Design the moving beam of a two-axis gantry, 40 a year, indoors. Datum: midway between its two guide blocks, level with their tops. x runs along the beam, y is its travel.

- Guide blocks: 34 mm wide, at x ±250, M4 threads on a 26 mm square.
- Carriage rail: 15 mm wide, 470 mm long, M3 at 40 mm pitch, foot at z 30, square to the travel. The carriage weighs 1 kg.
- Four 6 mm pins for belt wheels at x ±239.6, y ±43, standing up from z 10. Each is pulled by up to 361 N at z 19.
- Buffers meet the beam at x ±253, y ±50, z 6, with up to 500 N.
- Two stop blocks for the carriage stand on top, at z 30. Each has two M4 threads in its foot, at x ±250, y ±8, screwed from below.
- A cable tray lies on top, at z 30, on four M3 screws at x ±70 and ±210, y 14.
- At the right end, switch rollers with free crowns at x 266.1 must be pressed to x 270 and passed sideways.

The drive twists the beam by 61 N m about the vertical. Keep within x ±272, and within y ±20 where |x| is under 225.

Light and straight is what this beam needs. It is milled from stress-relieved 6061-T6 plate, so that it stays straight after pocketing.

The section is 36 × 30 mm. A pocket from below, 440 × 24 mm, leaves 6 mm walls and an 11 mm roof, and takes out about 0.6 kg. With the carriage at mid span the sag is about 0.01 mm.

Squareness is cut in. A 2 mm shoulder bears on the left guide block; on the right there is 0.5 mm of play, so the blocks do not fight. The rail is pushed against a 2 mm rib on top.

At each end a pad, 39 × 100 × 10 mm, carries the wheel pins in reamed holes and meets the buffers with its end faces. The pads' outer corners are 20° ramps, 12 mm long, which lead the switch rollers to x 270 and let them pass.

CAD program (CadQuery, mm):

```python
"""Bridge."""

import math
import cadquery as cq

PITCH = {2: 0.4, 2.5: 0.45, 3: 0.5, 4: 0.7, 5: 0.8, 6: 1, 8: 1.25}
CLEAR = {2: 2.4, 2.5: 2.9, 3: 3.4, 4: 4.5, 5: 5.5, 6: 6.6, 8: 9}
SINK = {3: 6.5, 4: 8, 5: 9.5, 6: 11, 8: 15}
BOTH = (-1, 1)
Y_TRAVEL = 200
OVERRUN = 4  # from where the carriage touches its end switch to the buffers; a stop from 250 mm/s takes 0.5 to trip, 1.3 for 5 ms of delay and 1.1 to brake
Y_END = Y_TRAVEL + OVERRUN
RAIL_X = 250
DATUM = 2
RAIL_RIB = (460, 3)
X_BLOCK = (34, 61, 4.3, 28, 26, 26, 4, 5)
Y_RAIL = (15, 10, 470, 40, 3, 4.5)
BEAM_W = 36
BEAM_H = 30
BRIDGE_X = 270
BRIDGE_PAD = (39, 100, 10)
BEAM_POCKET, SPOT_FACE = (440, 24, 19), 4.5
BELT_PITCH = 3
TEETH = 20
BELT_BACK = 0.85
PITCH_R = TEETH * BELT_PITCH / (2 * math.pi)
PULLEY_X = 265
IDLER_D = 30
IDLER_R = IDLER_D / 2 + BELT_BACK
PLATE_BACK = -28
IDLER_X, IDLER_Y = PULLEY_X - PITCH_R - IDLER_R, IDLER_D / 2 - PLATE_BACK
PIN_SEAT = 6
STOP_BLOCK, STOP_SCREW, BUFFER_T = (34, 14), 8, 3
SADDLE_X = 36
Y_STOP = Y_END + SADDLE_X + BUFFER_T + STOP_BLOCK[1] / 2
CAM_L = 12
CAM_ANGLE = 20
CAM_RISE = CAM_L * math.tan(math.radians(CAM_ANGLE))


def four(x, y, at=(0, 0)):
    return [(at[0] + i * x, at[1] + j * y) for i in BOTH for j in BOTH]


def rail_holes(rail):
    count = int((rail[2] - 10) // rail[3]) + 1
    return [(k - (count - 1) / 2) * rail[3] for k in range(count)]


BLOCK_SCREWS = [p for s in BOTH for p in four(X_BLOCK[4] / 2, X_BLOCK[5] / 2, at=(s * RAIL_X, 0))]
Y_STOP_SCREWS = four(Y_STOP, STOP_SCREW)
TRAY_TABS = [(x, 14) for x in (-210, -70, 70, 210)]


def make_bridge():
    """From the middle, level with the guide blocks' tops. The left block bears on a shoulder and the carriage's rail on a rib, which sets the rail square to the beam's travel.
    The pads' outer corners are the ramps for the switches at the beam's right end.
    Names that begin with Y_ belong to the carriage's axis, which runs along x here, and X_BLOCK to the beam's own, along y."""
    (w, l, t), shoulder, flank = BRIDGE_PAD, RAIL_X - X_BLOCK[0] / 2, -Y_RAIL[0] / 2
    inner = BRIDGE_X - w

    half = [(inner, BEAM_W / 2), (inner, l / 2), (BRIDGE_X - CAM_RISE, l / 2), (BRIDGE_X, l / 2 - CAM_L)]
    half += [(x, -y) for x, y in reversed(half)]
    pads = (
        cq.Workplane("XY")
        .polyline(half + [(-x, -y) for x, y in half])
        .close()
        .extrude(t)
        .edges("|Z")
        .filter(lambda e: abs(abs(e.Center().y) - BEAM_W / 2) < 0.01)
        .fillet(7)
        .edges("|Z")
        .filter(lambda e: abs(abs(e.Center().x) - inner) < 0.01 and abs(abs(e.Center().y) - l / 2) < 0.01)
        .fillet(2)
    )

    beam = cq.Workplane("XY").box(2 * BRIDGE_X, BEAM_W, BEAM_H, centered=(True, True, False))
    datum = cq.Workplane("XY", origin=(-shoulder, -BEAM_W / 2, -DATUM)).box(
        2 * shoulder - 0.5, BEAM_W, DATUM, centered=False
    )
    rib = cq.Workplane("XY", origin=(-RAIL_RIB[0] / 2, flank - RAIL_RIB[1], BEAM_H)).box(
        *RAIL_RIB, DATUM, centered=False
    )
    pocket = (
        cq.Workplane("XY", origin=(0, 0, -DATUM))
        .rect(BEAM_POCKET[0], BEAM_POCKET[1])
        .extrude(BEAM_POCKET[2] + DATUM)
        .edges("|Z")
        .fillet(7)
    )

    top = cq.Workplane("XY", origin=(0, 0, BEAM_H))
    underside = cq.Workplane(cq.Plane(origin=(0, 0, 0), xDir=(1, 0, 0), normal=(0, 0, -1)))
    return (
        beam.union(pads)
        .union(datum)
        .union(rib)
        .cut(pocket)
        .copyWorkplane(top)
        .pushPoints(BLOCK_SCREWS)
        .cboreHole(CLEAR[4], SINK[4], SPOT_FACE, BEAM_H)
        .copyWorkplane(underside)
        .pushPoints(Y_STOP_SCREWS)
        .cboreHole(CLEAR[4], SINK[4], BEAM_H - 10, BEAM_H)
        .copyWorkplane(underside)
        .pushPoints(four(IDLER_X, IDLER_Y))
        .hole(PIN_SEAT, t)
        # Blind threads, drilled three pitches deeper.
        .copyWorkplane(top)
        .pushPoints([(x, 0) for x in rail_holes(Y_RAIL)] + TRAY_TABS)
        .cboreHole(3 - PITCH[3], 3, 7.5, 7.5 + 3 * PITCH[3])
    )


result = make_bridge()
```
